- Holds the end of a finger under the curling cloth strip of a rehabilitation glove, so that the finger bends and straightens with it.
- Datum: underside of the strip, below the middle of its last drive mount; y points to the fingertip.
- The strip is 28 mm wide and ends in a rounded nose at y = 16. It curls down by 12° every 16 mm at rest.
- Further back than about y = -28 the edge belongs to the next strip, whose underside lies 2 mm higher.
- Hard feet on the strip's upper side reach 10.2 mm to each side, and no needle gets through them. The last one has square front corners at y = 11.
- Fingers are up to about 20 mm wide and 17 mm thick.
- If a finger stays stiff, the strip can creep forward by an estimated 24 mm. The finger must not slip out.
- Worn on skin; 150,000 a year.

The creep of 24 mm sets the depth. I make the pocket 49 mm deep inside, from a mouth at y = -37 to a nose at y = 12, so about half of it still holds the finger at the worst.

Stretch cloth 1 mm thick gives way to different fingers and is soft on the skin. A flat piece would wrinkle at the rounded end, so the cloth is formed over a tool. Inside, the pocket is 20 mm wide and 17 mm high, with rounded lower edges, and it follows the strip's resting curl of 12° every 16 mm. A straight pocket would bunch under the finger.

A brim 3 mm wide runs along both sides and round the nose, out to the strip's own edge. Along the sides it lies outside the feet, where a needle gets through. Round the nose it doesn't everywhere: the last foot's two front corners, at x = ±10.2 and y = 11, leave only 0.8 mm of the brim free, too little for a seam. A seam all round, about 1.5 mm inside the edge, would meet hard plastic for some 2 mm at each corner. So the seam stops short of each corner and starts again past it, with a gap of 8 mm and the thread locked at both ends; that keeps the needle more than 1 mm away from the foot. In the gaps the brim lies loose on the strip, and the seam on either side holds it. The model below shows the pocket without its thread. Between about y = -28 and -32 the brim steps up by 2 mm, so that it lies flat against both strips and can be sewn to each.

The part in build123d (millimetres):

```python
"""Finger pocket. Its brim is sewn to the strip's edge, outside the feet; the seam has a gap of 8 at each front corner of the last foot."""

import math
from build123d import *

PITCH = 16                    # mount to mount, along the cloth
BAND = 6                      # length of a mount's smooth band
FREE = PITCH - BAND           # cloth that bends between two mounts
REST = 12                     # every moving fold group has the same curl, that of a resting hand
CLOTH = 2                     # faced neoprene
LINING = 1                    # hook tape, stay tape, elastic, and the stretch cloth of pockets and pad
STRIP_W = 28
TIP_L = 16
LAP, JOGGLE_R = 7, 3          # seam allowance on both sides of a row of tacks; each strip steps down under the cloth behind it
POCKET_W, POCKET_R, POCKET_DEPTH = 22, 9, 18
BRIM_STEP = 2                 # the last lap narrows, and a pocket's brim steps up beside it, to be sewn to both strips
POCKET_BACK = 37              # from the middle of the strip's last mount to the pocket's mouth: it takes the last joint and a half of the finger


def slope(degrees):
    return math.tan(math.radians(degrees))


def outline(points, on=Plane.XY):
    """A face through (x, y) points; a third number rounds that corner."""
    face = Face(Wire.make_polygon([p[:2] for p in points]))
    for x, y, *radius in points:
        if radius:
            face = face.fillet_2d(radius[0], [face.vertices().sort_by_distance((x, y, 0))[0]])
    return on * face


def fold_frame(fold):
    """Origin where the cloth starts to bend, x across the fold."""
    x, y, toward, angle, radius = fold
    return Pos(x, y) * Rot(0, 0, toward) * Pos(-math.radians(angle) * radius / 2, 0)


def carry(folds):
    """Where the flat cloth beyond these folds comes to lie."""
    move = Pos()
    for fold in folds:
        angle, radius = fold[3:]
        move *= fold_frame(fold) * Pos(0, 0, -radius) * Rot(0, angle, 0) * Pos(-math.radians(angle) * radius, 0, radius) * fold_frame(fold).inverse()
    return move


def on_cloth(x, y, chains):
    """The place of a point of the flat blank once it is folded."""
    for chain in chains:
        for k, fold in reversed(list(enumerate(chain))):
            (across, along, _), (angle, radius) = (fold_frame(fold).inverse() * Pos(x, y)).position, fold[3:]
            if across > 0:
                part = min(math.degrees(across / radius), angle, key=abs)
                roll = Pos(0, along, -radius) * Rot(0, part, 0) * Pos(across - math.radians(part) * radius, 0, radius)
                return carry(chain[:k]) * fold_frame(fold) * roll * Rot(0, 0, -fold[2])
    return Pos(x, y)


DROP = {"root": CLOTH + LINING, "middle": CLOTH, "tip": CLOTH}    # of a strip's rear end, under the cloth that it laps


def strip_folds(kind):
    """A strip rises from its lap in two short folds, then curls; and where its last mount stands."""
    curl, turn = FREE / math.radians(REST), math.radians(REST)
    run = BAND / 2 + (curl - JOGGLE_R) * math.sin(turn) - LAP
    rise = DROP[kind] - curl + (curl - JOGGLE_R) * math.cos(turn) - JOGGLE_R
    ramp = math.sqrt(run ** 2 + rise ** 2 - 4 * JOGGLE_R ** 2)
    up = math.degrees(math.atan2(rise, run) + math.atan2(2 * JOGGLE_R, ramp))
    folds, along = [], LAP
    for angle, radius, straight in ((-up, -JOGGLE_R, ramp), (up + REST, JOGGLE_R, BAND), (REST, curl, BAND / 2)):
        width = math.radians(angle) * radius
        folds.append((0, along + width / 2, 90, angle, radius))
        along += width + straight
    return [folds], along


def finger(inset):
    """The end of a finger, curled as its strip is; the strip's underside at its last mount is z = 0."""
    half, nose = POCKET_W / 2 - inset, TIP_L - STRIP_W / 2
    with BuildPart() as tip:
        with BuildSketch(Plane.XY.offset(BAND)):
            with Locations((0, nose)):
                Circle(half)
                Rectangle(2 * half, nose + PITCH, align=(Align.CENTER, Align.MAX))
        extrude(amount=inset - POCKET_DEPTH - BAND)
        fillet(tip.edges().group_by(Axis.Z)[0].sort_by(Axis.Y)[1:], POCKET_R - inset)
        split(bisect_by=Plane.XZ, keep=Keep.BOTTOM)
        revolve(tip.faces().sort_by(Axis.Y)[0], Axis((0, 0, -PITCH / math.radians(REST)), (1, 0, 0)), 4 * REST)
    return tip.part


def over_tip_strip(depth):
    """Side view of the room above the underside of the tip strip and of the strip behind it, or above a face so much lower."""
    chains, last = strip_folds("tip")
    home, under = (on_cloth(0, last, chains) * Pos(0, 0, -CLOTH / 2)).inverse(), CLOTH / 2 + depth

    def seen(along, ahead=0, up=0):
        at = (home * on_cloth(0, along, chains) * Pos(0, ahead, up - under)).position
        return at.Y, at.Z

    bends = [(*seen(y - math.radians(angle) * radius / 2, (radius - under) * slope(angle / 2)), abs(radius - under)) for _, y, _, angle, radius in chains[0]]
    curl = chains[0][-1][4] - under
    knee = -BAND / 2 - curl * slope(REST / 2)
    start, end = seen(knee - PITCH, 0, CLOTH - PITCH * slope(REST)), seen(last + 2 * TIP_L)
    return outline([start, (*seen(knee, 0, CLOTH), curl), seen(-BRIM_STEP, 0, CLOTH), seen(BRIM_STEP), *bends, end, (end[0], PITCH), (start[0], PITCH)], Plane.YZ)


def pocket_plan(inset):
    half, radius = STRIP_W / 2 - inset, STRIP_W / 2 - 1 - inset
    return outline([(-half, -POCKET_BACK), (half, -POCKET_BACK), (half, TIP_L - inset, radius), (-half, TIP_L - inset, radius)])


with BuildPart() as pocket:
    add(finger(0))
    extrude(over_tip_strip(LINING), STRIP_W, both=True)
    extrude(over_tip_strip(0), STRIP_W, both=True, mode=Mode.SUBTRACT)
    add(finger(LINING), mode=Mode.SUBTRACT)
    extrude(pocket_plan(0), 2 * POCKET_DEPTH, both=True, mode=Mode.INTERSECT)

result = pocket.part
```
